A cloth panel closes one half of a suitcase, and this frame holds it taut. The frame swings on three eyes with 3.2 mm bores, each 20 mm wide, in line at 0 and 251 mm either side of the middle. It must not slide along them. At the front, 410 mm from the eyes' axis, it is stopped and held at two places, 120 mm either side of the middle. The panel has a 3.2 mm sleeve along each side, 520 mm long at front and rear and 360 mm at the ends, whose axes lie 570 mm apart. The sleeves are notched at the eyes (22 mm wide), at the two holding places (48 mm), and midway between the middle eye and one outer eye (26 mm), for the frame's joint. The room inside the case is 450 by 610 mm. Clothes of 10 kg may press on the panel, and the frame must spring back. Eyes and panel are threaded on before the frame is closed. 50,000 a year.

Eyes and sleeves fit a round wire of 3 mm, bent to a rectangle of 410 by 570 mm between axes.

Its material follows from the front corners, which overhang the two holding points by 165 mm. With 98 N spread over the frame, each bears about 2,400 N·mm, or 900 MPa. Mild steel would stay bent, so it is spring wire, zinc-plated and baked afterwards against brittleness. The corners still sag by 20 mm or more under that load, then come back.

The corner radius is 25 mm. The rear straight therefore ends at 260 mm, while the outer eyes reach to 261 mm: the bends run up against them and keep the frame from sliding.

The frame stays open until eyes and panel are on it. Its ends meet with a 0.6 mm gap on the rear side, midway between two eyes, where a sleeve can be crimped over them. Welding there would soften the wire and burn the cloth.

CAD program (FreeCAD, mm):

```python
"""Divider wire. The origin is the middle of the frame; the eyes' axis, at the rear, lies at x = -205."""

import FreeCAD as App
import Part
from FreeCAD import Vector

WIDTH = 480
CORNER = 60
LENGTH = 640
BUTT = 0.6  # gap between the wire's two ends
WIRE_D = 3
WIRE_IN = 35
BRACKET_W = 20
DIVIDER_X, DIVIDER_Y, WIRE_R = WIDTH / 2 - WIRE_IN, LENGTH / 2 - WIRE_IN, CORNER - WIRE_IN
EYE_Y = DIVIDER_Y - WIRE_R + 1 - BRACKET_W / 2  # the outer eyes stand at the frame's corners, and keep it from sliding
FERRULE_Y = EYE_Y / 2


def divider_line():
    """A frame whose ends butt in a ferrule."""
    x, y, r = DIVIDER_X, DIVIDER_Y, WIRE_R
    up = Vector(0, 0, 1)
    return Part.Wire([
        Part.makeLine(Vector(-x, FERRULE_Y - BUTT / 2, 0), Vector(-x, -y + r, 0)),
        Part.makeCircle(r, Vector(-x + r, -y + r, 0), up, 180, 270),
        Part.makeLine(Vector(-x + r, -y, 0), Vector(x - r, -y, 0)),
        Part.makeCircle(r, Vector(x - r, -y + r, 0), up, 270, 360),
        Part.makeLine(Vector(x, -y + r, 0), Vector(x, y - r, 0)),
        Part.makeCircle(r, Vector(x - r, y - r, 0), up, 0, 90),
        Part.makeLine(Vector(x - r, y, 0), Vector(-x + r, y, 0)),
        Part.makeCircle(r, Vector(-x + r, y - r, 0), up, 90, 180),
        Part.makeLine(Vector(-x, y - r, 0), Vector(-x, FERRULE_Y + BUTT / 2, 0)),
    ])


line = divider_line()
d = WIRE_D

profile = Part.Wire(Part.makeCircle(d / 2, Vector(-DIVIDER_X, FERRULE_Y - BUTT / 2, 0), Vector(0, -1, 0)))
result = line.makePipeShell([profile], True, False)
Part.show(result)
```
